Sensors on a bridge inspection drone sit out to each side of its rocking head, and this part carries them. Measured outward from the head's centre, it starts on the floor of a 10.4 mm socket at 61 mm, whose mouth is at 84 mm. A range sensor's holder and a microphone's cup slide over it at 105 and 157 mm, both with 10.4 mm bores. It ends at 245 mm in the socket of a camera frame. The loaded frame weighs about 90 g, with its centre at 289 mm, and sees shocks of 5 g. The rotors shake everything at about 100 to 120 Hz. Twenty a year, outdoors.

A straight carrier with the same section all along can simply be sawn from drawn tube. The sockets ask for 10 mm outside, which leaves 0.4 mm for adhesive, and the two floors give the length: 245 − 61 = 184 mm.

That leaves the wall and the alloy. With 0.5 mm of 7075 it weighs under 8 g. A 5 g shock on 90 g is 4.4 N, acting 205 mm outside the socket's mouth. That is 905 N mm on 33.8 mm³, or 27 MPa, so strength is no concern.

Vibration matters more for the pictures. The camera end sags about 0.2 mm under its own weight, which puts its natural frequency near 35 Hz, well below the rotors.

No holes are needed, since everything slides on and is bonded. Black anodising protects the thin wall outdoors.

The part in FreeCAD (millimetres):

```python
"""Boom. It runs outward along z; z = 0 is its inner end, 61 mm from the head's centre."""

import FreeCAD as App
import Part
from FreeCAD import Vector

TUBE_D = 10
STRONG_WALL = 0.5  # for tubes that take thrust or knocks
BOOM_ROOT, BOOM_END = 61, 245


def tube(d, bore, length):
    outer = Part.makeCylinder(d / 2, length)
    # the bore runs past both ends
    inner = Part.makeCylinder(bore / 2, length + 2, Vector(0, 0, -1))
    return outer.cut(inner)


result = tube(TUBE_D, TUBE_D - 2 * STRONG_WALL, BOOM_END - BOOM_ROOT)
Part.show(result)
```
